Under the tail of our outdoor cart the battery and frame ends are open to the road. A low skirt should close them off; it must come off with two screws, so that the battery can slide out.

Positions are from the rear axle (rearward), the centreline and the ground:
- Steel plates overhead: underside at 222 mm height, with one screw hole each, 189 mm to the side and 125 mm back. Brackets bonded inside the skirt will hang from them.
- Mudguard flaps: start 216 mm to each side.
- Battery tray: ends 171 mm back, at 160 mm height.
- Two frame rails: 30 mm wide, 55 mm to each side; their end plugs reach 128 mm back, with the underside at 100 mm height.
- Two push buttons: 30 mm heads, 22 mm to each side and 191 mm back, reaching down to 203 mm height.
- The nose and the side panels end 93 mm above the ground.

Stones, spray and sun are its loads. Yearly need: 20.

The skirt is a shallow tray on its side, with a rear wall, two sides and a floor, open to the front and the top. It is vacuum-formed in ASA, which takes sun and stones and needs only a simple mould. The draw about doubles the sheet's area, so the 3 mm wall needs a 6 mm sheet.

It is drawn in the direction of travel, where it is only 76 mm deep. Sides and floor therefore close in by 3° toward the rear. Edges and corners have a 36 mm radius, so the sheet isn't drawn thinner still there.

At 426 mm it is 3 mm clear of the flap on each side. The rear wall leans back as it rises and passes the battery tray by about 3 mm. The floor starts at about 93 mm height, level with the nose and side panels, and the top is sawn off at 220 mm, just below the steel plates.

The floor passes 3.2 mm under the plugs of the frame rails. If it lay 2 mm higher, only 1.2 mm would be left. A formed skirt on a welded frame can't be held that closely, and would knock on them.

The buttons would hit the rear wall, so its upper edge has a notch 100 mm wide, down to 200 mm.

The part in FreeCAD (millimetres):

```python
"""Valance: the skirt under the cart's tail.

x is measured from the centreline, z from the ground, and y rearward from the front axle; the rear axle lies at y = 585.
"""

import math
import FreeCAD as App
import Part
from FreeCAD import Vector

WALL = 3
HEM_Z = 91  # the floor then passes 3.2 mm under the plugs of the frame rails
VALANCE_HALF, VALANCE_Y, VALANCE_END_Y, VALANCE_TOP_Z, VALANCE_R = 213, 692, 768, 220, 36
BUTTON_AT = (22, 776, 219)


def tan(a):
    return math.tan(math.radians(a))


def outline(points):
    """A face through these points."""
    return Part.Face(Part.makePolygon(points + points[:1]))


def across(corners, half=400):
    """The prism across the cart whose side view has these corners (y, z)."""
    return outline([Vector(-half, y, z) for y, z in corners]).extrude(Vector(2 * half, 0, 0))


def block(x0, x1, y0, y1, z0, z1):
    return Part.makeBox(x1 - x0, y1 - y0, z1 - z0, Vector(x0, y0, z0))


def valance_body(inset):
    back, top = VALANCE_Y - 30, VALANCE_TOP_Z + 60
    half = [VALANCE_HALF - inset - (y - VALANCE_Y) * tan(3) for y in (back, 800)]
    side = across([(back, HEM_Z + inset), (VALANCE_END_Y - 12 - inset, HEM_Z + 5 + inset), (VALANCE_END_Y + 6 - inset, top), (back, top + 6)])
    plan = outline([Vector(half[0], back, 0), Vector(half[1], 800, 0), Vector(-half[1], 800, 0), Vector(-half[0], back, 0)])
    body = side.common(plan.extrude(Vector(0, 0, 400))).Solids[0]
    edges = [e for e in body.Edges if e.CenterOfMass.y > VALANCE_Y - 10 and e.CenterOfMass.z < VALANCE_TOP_Z]
    return body.makeFillet(VALANCE_R - inset, edges)


def button_notch():
    """In the valance's upper edge, round the two push buttons."""
    half, low, top = 2 * BUTTON_AT[0] + 6, VALANCE_TOP_Z - 20, VALANCE_TOP_Z + 15
    notch = block(-half, half, VALANCE_Y, VALANCE_Y + 100, low, top)
    edges = [e for e in notch.Edges if abs(e.CenterOfMass.x) > half - 1 and e.CenterOfMass.z < low + 1]
    return notch.makeFillet(8, edges)


part = valance_body(0).cut(valance_body(WALL)).cut(button_notch())
part = part.common(block(-400, 400, VALANCE_Y, 900, 0, VALANCE_TOP_Z))

result = part.removeSplitter()
Part.show(result)
```
